Two swinging members of a tilt linkage each turn on a 25 mm pin between fixed plates 100 mm apart. Each member has two 12 mm side plates. Their inner faces are 28 mm either side of the centre, and their holes of 50.4 mm take the part we want from you: the hub that joins the plates and carries the bushes.

A bronze bush goes into each end. It is 32 mm outside, 22 mm long, with a flange 2.5 mm thick that runs against the fixed plate. Leave about half a millimetre of play at each side.

The joint carries up to 60 kN square to the pin. It is greased through one M6 nipple, which must be reachable between the side plates. 240 a year, for outdoor machines.

The length follows from the gap: 100 mm, less two flanges of 2.5 mm and 0.5 mm of play a side, leaves 94 mm.

It is turned from S355 tube, 50 mm outside and 30 mm inside, so that it drops into the side plates and welds to them. The 9 mm wall that is left after boring gives the nipple's thread enough depth. Each bush lies almost straight under its side plate, with their middles 36 and 34 mm from the centre. The load therefore goes from plate to bush with little bending in the tube.

Between the bushes 50 mm of bore stays open and holds grease. The 6 mm nipple hole enters it at mid-length, through one wall only. Welding pulls the tube out of round, so the seats for the bushes are bored afterwards: 1 mm a side comes out, right through, to the 32 mm that the program shows. The ends then get 0.5 mm broken edges to start the bushes.

CAD program (CadQuery, mm):

```python
"""Link hub. Its axis is z, with one end at z = 0 and the joint's centre at z = 47."""

import cadquery as cq

HUB_HALF = 47
BOSS_D = 50
BUSH_D = 32


def sleeve(inner, outer, z0, z1, c=0.5):
    """Corners of a ring with broken edges."""
    a, b = inner / 2, outer / 2
    return [(a + c, z0), (b - c, z0), (b, z0 + c), (b, z1 - c), (b - c, z1), (a + c, z1), (a, z1 - c), (a, z0 + c)]


def make_link_hub():
    hub = (
        cq.Workplane("XZ")
        .polyline(sleeve(BUSH_D, BOSS_D, 0, 2 * HUB_HALF))
        .close()
        .revolve(360, (0, 0, 0), (0, 1, 0))
    )
    rod = cq.Workplane("YZ", origin=(0, 0, HUB_HALF)).circle(6 / 2).extrude(-BOSS_D)
    return hub.cut(rod)


result = make_link_hub()
```
